This tray forms a robot's outer arm; 1,200 a year, indoors. From the elbow axis at its underside (x outward, z up) it meets the elbow reducer (90 mm pilot, z 11, twelve M3 and a 3 mm pin on 84 mm) and motor (50 mm pilot, z 26, four M5 on 70 mm); at x 275 the tool shaft's lower nut (56 mm pilot from below, six M4 on 64 mm) and upper nut carrier (z 53, four M4 and two 4 mm pins on 85 mm); motor plates at (112, −26), z 53 and (116, 20), z 27.5, three M4 each; a 34 mm bearing housing at (200, 0), z 6.5, sliding along x, four M4; covers above and below, two cable brackets, a circuit board, an M8 stop buffer at (58, 0) and two earth lugs. The shaft end takes 160 N down, or 100 N sideways 251 mm below the lower nut.

So many seats at different heights call for a casting. A356 from a gravity die gives a tub, open above, that needs no core; both sides are then milled.

The tub is 390 mm long, 138 wide and 53 high. Its walls are 4.5 mm at the rim and, with 2° of draft outside and 1.5° inside, over 7 mm at the floor. The floor is 6 mm thick and grows to 10 mm from x 232 on, so that the lower nut's M4 screws get 10 mm of thread where the side load's moment enters.

The upper nut must stay in line with the lower one, so the posts under its carrier are tied to the wall by webs 8 to 10 mm thick. The elbow motor stands on a raised deck with a groove for a seal. A slot 34.4 mm wide lets the bearing housing slide by 4 mm. The earth lugs have faced bosses that stay free of paint.

CAD program (CadQuery, mm):

```python
"""Outer arm frame."""

import math
import cadquery as cq


class Holes:
    def __init__(self, at, up, d, depth, thread=0, head=None, through=True):
        self.at, self.up, self.d, self.depth = at, up, d, depth
        self.thread, self.head, self.through = thread, head, through


TOP = (0, 0, 1)
UNDER = (0, 0, -1)
PITCH = {3: 0.5, 4: 0.7, 5: 0.8, 6: 1, 8: 1.25, 32: 1.5}
CLEAR = {3: 3.4, 4: 4.5, 5: 5.5, 6: 6.6, 8: 9}


def circle(d, count, first=0, centre=(0, 0)):
    turns = [math.radians(first + 360 * k / count) for k in range(count)]
    return [(centre[0] + d / 2 * math.cos(t), centre[1] + d / 2 * math.sin(t)) for t in turns]


def pairs(*spots):
    return [(x, side * y) for x, y in spots for side in (1, -1)]


def on(z, spots):
    return [(x, y, z) for x, y in spots]


def flange_screws(flange_circle, flange_group):
    """Six like groups round a reducer's output flange."""
    return [spot for first in flange_group for spot in circle(flange_circle, 6, first)]


def flange_dowel(flange_circle, flange_group):
    """Half way between two groups of the flange's screws."""
    return circle(flange_circle, 1, (flange_group[-1] + 60) / 2)


def blind(at, up, size, thread):
    return Holes(at, up, size, thread + 3 * PITCH[size], thread, through=False)


def tapped(at, up, size, wall):
    return Holes(at, up, size, wall, wall)


def reamed(at, up, pin):
    """Blind H7 holes that take half of a dowel pin."""
    return Holes(at, up, pin[0], pin[1] / 2, through=False)


OUTER_LENGTH = 275
INNER_LEVEL, OUTER_LEVEL = 186, 252  # undersides of the two arms
LEAD_IN = 0.5
SMALL_DOWEL, LARGE_DOWEL, REAM_STOCK, REAM_ROOM = (3, 10), (4, 12), 0.2, 2  # a small pin clocks the elbow reducer, two large ones place the nut carrier
ZERO_MARK = (2, 5, 0.8)  # wide, long, deep
ELBOW_MOTOR_PILOT, ELBOW_MOTOR_CIRCLE = 50, 70  # 60 mm servo flange
ROLL_MOTOR_SHOULDER = 3
ELBOW_GEAR_D, ELBOW_GEAR_HEIGHT = 90, 29  # size 20
ELBOW_GEAR_FLANGE = (84, (0, 30))  # screw circle, first screw of each group
FIRST_STAGE_Z, FIRST_STAGE_WIDTH = 12, 9  # z: the belt's lower edge in the outer arm
SECOND_STAGE_Z = 23
BELT_PLAY = 0.5  # to each side, on its pulleys
MOTOR_SEAL = (54, 1.5)  # O-ring on the flange of the elbow motor, which closes the reducer's grease room
RIB = 5
ELBOW_SEAT = 48
QUILL_AT = (OUTER_LENGTH, 0)
NOSE_R, CORNER_AT, CORNER_R, SIDE_R = 57, (-22, 23), 36, 1050  # a round nose, bowed sides, two rear corners
FRAME_HEIGHT, OUTER_DRAFT = 53, 2
LIP_H = 3
FLUTES = pairs((243, 48.5), (-27, 45.5))
BOWL_SCREWS = circle(86, 4, 270, QUILL_AT)[:3]
TRAY_SCREWS = pairs((144, 20))
FRAME_WALL, FRAME_FLOOR, NOSE_FLOOR, NOSE_FLOOR_FROM = 4.5, 6, 10, 232
GEAR_SEAT, MOTOR_DECK, DECK_D = INNER_LEVEL + ELBOW_SEAT + ELBOW_GEAR_HEIGHT - OUTER_LEVEL, 26, 102
FRAME_BUFFER = (58, 0)
SPLINE_NUT_SEAT, SPLINE_NUT_CIRCLE = 56, 64  # the rotary nuts of a 20 x 20 ball screw spline: pilots 56, flanges 72, screw circles 64
CARRIER_CIRCLE = 85
BELT_ROOM = 77
CARRIER_SCREWS, CARRIER_DOWELS = pairs(*circle(CARRIER_CIRCLE, 6, 45)[:2]), pairs(*circle(CARRIER_CIRCLE, 1, 75))  # a dowel and a diamond pin put the two nuts in line
LIFT_AT, ROLL_AT, COUNTER_AT = (112, -26), (116, 20), (200, 0)  # for belts of 450, 330 and 310 mm
SMALL_HUB = 6
RIM = 1
PLATE_T, SLOT_TRAVEL = 4, 4
ROLL_PLATE_Z = FIRST_STAGE_Z + FIRST_STAGE_WIDTH + BELT_PLAY + RIM + SMALL_HUB + ROLL_MOTOR_SHOULDER - PLATE_T
LIFT_SLOTS, ROLL_SLOTS = [(-20, -26), (24, -26), (-26, 21)], [(-35, -4), (8, 28), (34, -8)]
HOUSING_Z = 6.5
HOUSING_D = 34
HOUSING_SLOTS = pairs((15, 43), (-15, 43))
HOUSING_PAD = (27, 51)
BRACKET_SCREWS = pairs((40, 48), (58, 48))
JUNCTION_AT = (59, 0)
JUNCTION_PITCH = (56, 24)
JUNCTION_SCREWS = pairs(*[(JUNCTION_AT[0] + s * JUNCTION_PITCH[1] / 2, JUNCTION_PITCH[0] / 2) for s in (1, -1)])
LIFT_POSTS = [(LIFT_AT[0] + x, LIFT_AT[1] + y) for x, y in LIFT_SLOTS]
ROLL_POSTS = [(ROLL_AT[0] + x, ROLL_AT[1] + y) for x, y in ROLL_SLOTS]
CARRIER_POSTS, DOWEL_POSTS = [[(OUTER_LENGTH + x, y) for x, y in group] for group in (CARRIER_SCREWS, CARRIER_DOWELS)]
GEAR_HOLES = Holes(on(MOTOR_DECK, flange_screws(*ELBOW_GEAR_FLANGE)), TOP, CLEAR[3], MOTOR_DECK - GEAR_SEAT, head=(6, 3.5))
DECK_THREADS = blind(on(MOTOR_DECK, circle(ELBOW_MOTOR_CIRCLE, 4, 45)), TOP, 5, 10)
FRAME_EARTHS, FRAME_EARTH_BOSS, FRAME_EARTH_Z = pairs((22, 49)), 11, MOTOR_DECK + 2  # two bosses, faced and left bare
FRAME_EARTH_THREADS = blind(on(FRAME_EARTH_Z, FRAME_EARTHS), TOP, 4, 8.5)
RIM_THREADS = blind(on(FRAME_HEIGHT, FLUTES + CARRIER_POSTS + LIFT_POSTS + BRACKET_SCREWS), TOP, 4, 10)
ROLL_POST_THREADS = blind(on(ROLL_PLATE_Z, ROLL_POSTS), TOP, 4, 10)
JUNCTION_THREADS = blind(on(FRAME_HEIGHT, JUNCTION_SCREWS), TOP, 3, 7.5)
HOUSING_THREADS = tapped(on(0, [(COUNTER_AT[0] + x, y) for x, y in HOUSING_SLOTS]), UNDER, 4, HOUSING_Z)
SPLINE_NUT_THREADS = tapped(on(0, circle(SPLINE_NUT_CIRCLE, 6, 30, QUILL_AT)), UNDER, 4, NOSE_FLOOR)
BOWL_THREADS, TRAY_THREADS = blind(on(0, BOWL_SCREWS), UNDER, 3, NOSE_FLOOR + 1.5), tapped(on(0, TRAY_SCREWS), UNDER, 3, FRAME_FLOOR)
FRAME_BUFFER_THREADS = tapped(on(0, [FRAME_BUFFER]), UNDER, 8, 14)
GEAR_PIN_HOLE, POST_PIN_HOLES = reamed(on(GEAR_SEAT, flange_dowel(*ELBOW_GEAR_FLANGE)), UNDER, SMALL_DOWEL), reamed(on(FRAME_HEIGHT, DOWEL_POSTS), TOP, LARGE_DOWEL)
FRAME_TAIL = CORNER_AT[0] - CORNER_R


def slope(degrees):
    return math.tan(math.radians(degrees))


def rod(d, z0, z1, at=(0, 0)):
    """An upright cylinder from z0 to z1."""
    return cq.Workplane("XY", origin=(*at, z0)).circle(d / 2).extrude(z1 - z0)


def post(d, tip, root, at, draft=2):
    """Drafted bosses, d across at the tip and wider at the root."""
    wide = d / 2 + abs(tip - root) * slope(draft)
    low, high = (wide, d / 2) if tip > root else (d / 2, wide)
    return cq.Workplane("XY").newObject(
        [cq.Solid.makeCone(low, high, abs(tip - root), cq.Vector(x, y, min(tip, root))) for x, y in at]
    )


def lathe(profile, at=(0, 0)):
    """Revolves an outline of (diameter, z) about an upright axis."""
    return (
        cq.Workplane("XZ", origin=(*at, 0))
        .polyline([(d / 2, z) for d, z in profile])
        .close()
        .revolve(360, (0, 0, 0), (0, 1, 0))
    )


def slab(x, y, z, corner=0, taper=0):
    """A block between two values each of x, y and z; it tapers from the first z to the second."""
    plan = cq.Sketch().rect(x[1] - x[0], y[1] - y[0])
    if corner:
        plan = plan.vertices().fillet(corner).reset()
    return (
        cq.Workplane("XY", origin=(sum(x) / 2, sum(y) / 2, z[0]))
        .placeSketch(plan)
        .extrude(z[1] - z[0], taper=taper)
    )


def seat(d, mouth, floor, at=(0, 0)):
    """A bore with a lead-in at its mouth."""
    way = math.copysign(1, floor - mouth)
    return lathe([(0, mouth - way), (d + 2 * LEAD_IN, mouth - way), (d + 2 * LEAD_IN, mouth), (d, mouth + way * LEAD_IN), (d, floor), (0, floor)], at)


def groove_size(inside, cord):
    """Both diameters and the depth of a face groove that squeezes its O-ring by a quarter."""
    return inside - 0.45 * cord, inside + 2.45 * cord, 0.75 * cord


def groove(inside, cord, face, way):
    small, large, deep = groove_size(inside, cord)
    return lathe([(small, face), (large, face), (large, face + way * deep), (small, face + way * deep)])


def drill(holes):
    """The cutters of a set of holes; a blind thread or dowel hole ends in the drill that came before it, and that drill's point."""
    profile = [(holes.head[0], 3), (holes.head[0], -holes.head[1]), (holes.d, -holes.head[1])] if holes.head else [(holes.d, 0)]
    if holes.through:
        profile += [(holes.d, -holes.depth), (0, -holes.depth)]
    else:
        core = holes.d - (PITCH[holes.d] if holes.thread else REAM_STOCK)
        tip = core / 2 * slope(20)
        full, drilled = (holes.thread, holes.depth) if holes.thread else (holes.depth, holes.depth + REAM_ROOM - tip)
        profile += [(holes.d, -full), (core, -full), (core, -drilled), (0, -drilled - tip)]
    tool = lathe([(0, profile[0][1]), *profile]).val()
    return cq.Workplane("XY").newObject(
        [tool.moved(cq.Location(cq.Plane(p, (1, 0, 0), holes.up))) for p in holes.at]
    )


def notch_at(tail):
    """The centre of the cutter that nicks a zero mark into an arm's tail."""
    return (tail + ZERO_MARK[2] - ZERO_MARK[0] / 2, 0)


def boat(z, inset=0.0):
    """The outline of the outer arm at one height, drawn in by inset."""
    nose, corner = cq.Vector(OUTER_LENGTH, 0), cq.Vector(*CORNER_AT)
    a, b, span = SIDE_R - NOSE_R, SIDE_R - CORNER_R, (corner - nose).Length
    way, along = (corner - nose) * (1 / span), (a * a - b * b + span * span) / (2 * span)
    centre = nose + way * along + cq.Vector(-way.y, way.x) * math.sqrt(a * a - along * along)
    nose_r, corner_r = NOSE_R - inset, CORNER_R - inset
    front, back = nose + (nose - centre) * (nose_r / a), corner + (corner - centre) * (corner_r / b)
    rear = corner - cq.Vector(corner_r, 0)
    return (
        cq.Workplane("XY", origin=(0, 0, z))
        .moveTo(front.x, -front.y)
        .threePointArc((nose.x + nose_r, 0), (front.x, front.y))
        .tangentArcPoint((back.x, back.y), relative=False)
        .tangentArcPoint((rear.x, rear.y), relative=False)
        .lineTo(rear.x, -rear.y)
        .tangentArcPoint((back.x, -back.y), relative=False)
        .tangentArcPoint((front.x, -front.y), relative=False)
        .close()
    )


def rim_outline(inset=0.0):
    """The top edge of the frame, drawn in by inset."""
    return boat(FRAME_HEIGHT, FRAME_HEIGHT * slope(OUTER_DRAFT) + inset)


def strip(a, b, wide, height):
    """A drafted wall with round ends, from a to b, wide across at its root in the floor."""
    return (
        cq.Workplane("XY", origin=((a[0] + b[0]) / 2, (a[1] + b[1]) / 2, FRAME_FLOOR - 1))
        .slot2D(math.dist(a, b) + wide, wide, math.degrees(math.atan2(b[1] - a[1], b[0] - a[0])))
        .extrude(height, taper=1.5)
    )


def tied(d, top, a, b):
    """A post that runs on into the next post."""
    height = top - FRAME_FLOOR + 1
    return strip(a, b, d + 2 * height * slope(1.5), height)


def web(spot, wall, thickness=RIB):
    """Ties a post to the wall, under the cover's lip."""
    return strip(spot, wall, thickness + 1.5, FRAME_HEIGHT - LIP_H - FRAME_FLOOR)


def frame_casting():
    """A tub, open above, with the elbow's motor deck and the posts of all that stands in it."""
    room = (
        rim_outline(FRAME_WALL)
        .extrude(FRAME_FLOOR - FRAME_HEIGHT, taper=1.5)
        .faces("<Z")
        .edges()
        .fillet(3)
        .cut(slab((NOSE_FLOOR_FROM, OUTER_LENGTH + 70), (-70, 70), (0, NOSE_FLOOR), taper=5))
        .cut(slab((-70, DECK_D / 2), (-DECK_D / 2 - 15, DECK_D / 2 + 15), (0, MOTOR_DECK), 45, 3))
        .cut(slab((COUNTER_AT[0] - HOUSING_PAD[0], COUNTER_AT[0] + HOUSING_PAD[0]), (-HOUSING_PAD[1], HOUSING_PAD[1]), (0, HOUSING_Z), 8, 5))
        .union(post(16, FRAME_FLOOR - 1.5, FRAME_FLOOR, [ROLL_AT], 30))  # a dimple under the roll motor's shaft
        .cut(post(10, FRAME_HEIGHT, 0, FLUTES + LIFT_POSTS + CARRIER_POSTS + DOWEL_POSTS, 1.5))
        .cut(post(10, ROLL_PLATE_Z, 0, ROLL_POSTS, 2))
        .cut(post(8, FRAME_HEIGHT, 0, JUNCTION_SCREWS, 2))
        .cut(post(16, FRAME_BUFFER_THREADS.depth, 0, [FRAME_BUFFER], 3))
        .cut(post(FRAME_EARTH_BOSS, FRAME_EARTH_Z, MOTOR_DECK - 1, FRAME_EARTHS, 5))
    )
    for a, b in zip(BRACKET_SCREWS[:2], BRACKET_SCREWS[2:]):
        room = room.cut(tied(10, FRAME_HEIGHT, a, b))
    for x, y in CARRIER_SCREWS + CARRIER_DOWELS:
        reach = NOSE_R / math.hypot(x, y)
        room = room.cut(web((OUTER_LENGTH + x, y), (OUTER_LENGTH + x * reach, y * reach), 9))
    for side in (1, -1):
        for spot, wall, thickness in ((FLUTES[0], (243, 60), 9), (FLUTES[2], (-29, 56), 9), ((49, 48), (49, 64), RIB)):
            room = room.cut(web((spot[0], side * spot[1]), (wall[0], side * wall[1]), thickness))
    for x, y in LIFT_POSTS[:2]:
        room = room.cut(web((x, y), (x, -66)))
    for x, y in (((0, 49), (46, 80)), ((0, 49), (-80, -46))):  # the deck runs on to the posts beside it
        room = room.cut(slab(x, y, (0, MOTOR_DECK), 3, 2))
    return boat(0).extrude(FRAME_HEIGHT, taper=OUTER_DRAFT).cut(room)


def housing_slot():
    return (
        cq.Workplane("XY", origin=(*COUNTER_AT, 0))
        .slot2D(SLOT_TRAVEL + HOUSING_D + 0.4, HOUSING_D + 0.4)
        .extrude(HOUSING_Z)
    )


frame = (
    frame_casting()
    .cut(seat(ELBOW_GEAR_D, 0, GEAR_SEAT))
    .cut(seat(ELBOW_MOTOR_PILOT, MOTOR_DECK, 0))
    .cut(groove(*MOTOR_SEAL, MOTOR_DECK, -1))
    .cut(seat(SPLINE_NUT_SEAT, 0, NOSE_FLOOR, QUILL_AT))
    .cut(rod(BELT_ROOM, SECOND_STAGE_Z - 2, FRAME_HEIGHT, QUILL_AT))
    .cut(rod(ZERO_MARK[0], 0, ZERO_MARK[1], notch_at(FRAME_TAIL)))
    .cut(housing_slot())
)
for holes in (
    GEAR_HOLES, DECK_THREADS, FRAME_EARTH_THREADS, RIM_THREADS, ROLL_POST_THREADS, JUNCTION_THREADS, GEAR_PIN_HOLE, POST_PIN_HOLES,
    HOUSING_THREADS, SPLINE_NUT_THREADS, BOWL_THREADS, TRAY_THREADS, FRAME_BUFFER_THREADS,
):
    frame = frame.cut(drill(holes))

result = frame
```
